Design the floor of a one-person air shower, 250 a year, which lies on a frame 50 mm above the ground where the step up may be 60 mm at most. From the middle of the cabin, the frame offers seven cross joists, 50 mm wide at a pitch of 185 mm, end rails from 712 to 752 mm and side bearers from 360 mm outward; the side cases are set later and sealed to the floor with silicone, their faces 395 mm to each side at the door frames and their sills 407 mm between the frames, under wall panels that end 2 mm above the floor, the door frames stand on its four corners, 70 mm deep from the ends at 750 mm, and the rubber sweep of each outward-opening door rides up over its end edge. One sole may press with 1,500 N anywhere, cleaners wipe the floor daily with 70% isopropanol, and its mass counts toward a cabin limit of 450 kg.

A flat plate is enough here, because the joists leave only 185 − 50 = 135 mm to span. I make it 2 mm thick and expect about 0.4 mm of sag under one sole, which is still to be tested. A third millimetre would add 787 × 1,500 × 1 mm³ × 7.9 g/cm³ = 9 kg. The top comes to 52 mm, inside the step limit.

It is 787 mm wide between cases 790 apart at the door frames. That leaves 1.5 mm a side for the silicone there, and the cases can be set without striking the plate. Between the frames the sills stand further back, and the silicone has 407 − 393.5 = 13.5 mm a side to fill. It lies on the bearer, level with the top of the plate, and goes in before the wall panels are hung. The length is 1,500 mm, out to the faces of the door frames.

There are no holes. The plate is bonded to the frame and the door frames hold its corners down, so no screw head collects dirt. 304 stands the daily isopropanol and the shoes without a coating that could wear through. The laser-cut edges are brushed round to 0.3 mm, as the sweep's lip rubs over them, and the plate is passivated.

CAD program (OpenSCAD, mm):

```openscad
// Floor plate.

$fn = 96;

DEPTH = 1500;
AISLE = 790;
FLOOR_T = 2;
FLOOR_GAP = 1.5;
CORNER_R = 1;

// A rectangle about the origin with rounded corners.
module rounded(length, width, radius) {
    offset(r = radius)
        square([length - 2 * radius, width - 2 * radius], center = true);
}

linear_extrude(height = FLOOR_T)
    rounded(AISLE - 2 * FLOOR_GAP, DEPTH, CORNER_R);
```
